Six pillars guide the upper half of a stamping tool onto the lower one, 24 a year, through ball cages 180 mm long whose 4 mm balls run in 71 mm bushes. Each pillar stands upright in a 63 mm bore through a 90 mm thick steel shoe; above the shoe it carries a 15 mm seat ring, a spring 215 mm long and the cage, which the spring presses with about 38 N against a 10 mm thick retainer on the pillar's end, where an M10 x 25 countersunk screw holds it. The greased cage rolls 125 mm down and back 30 times a minute, and the retainer must stay below the press slide, which comes down to 520 mm above the shoe's underside.

Balls rolling on the pillar touch it at points, so a soft surface would soon be dented. I use 100Cr6, turned, induction hardened to 60 HRC about 2 mm deep, and ground.

The diameter follows from the bush: 71 − 2 x 4 = 63 mm. The length is what stands on it: 90 + 15 + 215 + 180 = 500 mm. With the retainer the top is at 510 mm, 10 mm below the slide.

The foot is ground to 63.06 mm over the full 90 mm of the shoe, and this press fit alone holds the pillar. A 15° lead-in starts it in the bore. Foot and guide differ by only 0.06 mm, so a neck of 62 mm, 3 mm long, separates them and lets the grinding wheel run out.

At the top a 2 mm chamfer helps the cage on. The M10 thread is 20 mm deep, for the 15 mm of screw that reaches it.

The part in build123d (millimetres):

```python
"""Pillar."""

from collections import namedtuple
from build123d import *

Metric = namedtuple("Metric", "pitch clear cbore head key")
M = {4: Metric(0.7, 4.5, 8, 7, 3), 6: Metric(1, 6.6, 11, 10, 5), 8: Metric(1.25, 9, 15, 13, 6),
     10: Metric(1.5, 11, 18, 16, 8), 12: Metric(1.75, 13.5, 20, 18, 10), 16: Metric(2, 17.5, 26, 24, 14),
     20: Metric(2.5, 22, 33, 30, 17), 24: Metric(3, 26, 40, 36, 19), 36: Metric(4, 39, 58, 54, 27)}
PILLAR_FIT = 0.06
SHOE_T = 90
PILLAR_D = 63
PILLAR_L = 500
RUN_OUT = 3
PILLAR_FOOT = PILLAR_D + PILLAR_FIT
RETAINER_THREAD = 20


def tapped(size, depth, pitch=None):
    """Threads at the current places; a blind one is drilled three pitches deeper."""
    pitch = pitch or M[size].pitch
    Hole(size / 2, depth)
    if depth:
        Hole((size - pitch) / 2, depth + 3 * pitch)


def turned(*profile):
    """A piece revolved about z from the corners (diameter, z) of its section."""
    with BuildPart() as piece:
        with BuildSketch(Plane.XZ):
            Polygon(*[(d / 2, z) for d, z in profile], align=None)
        revolve(axis=Axis.Z)
    return piece.part


def barrel(d, z0, z1, edge=1):
    """The corners of one diameter, chamfered at both ends."""
    return [(d - 2 * edge, z0), (d, z0 + edge), (d, z1 - edge), (d - 2 * edge, z1)]


def lead_in(d):
    """The corners of a 15 degree lead-in at z = 0."""
    return [(d - 1.6, 0), (d, 3)]


with BuildPart() as piece:
    add(turned((0, 0), *lead_in(PILLAR_FOOT), (PILLAR_FOOT, SHOE_T), (PILLAR_D - 1, SHOE_T), (PILLAR_D - 1, SHOE_T + RUN_OUT),
               (PILLAR_D, SHOE_T + RUN_OUT), *barrel(PILLAR_D, 0, PILLAR_L, 2)[2:], (0, PILLAR_L)))
    with Locations((0, 0, PILLAR_L)):
        tapped(10, RETAINER_THREAD)

result = piece.part
```
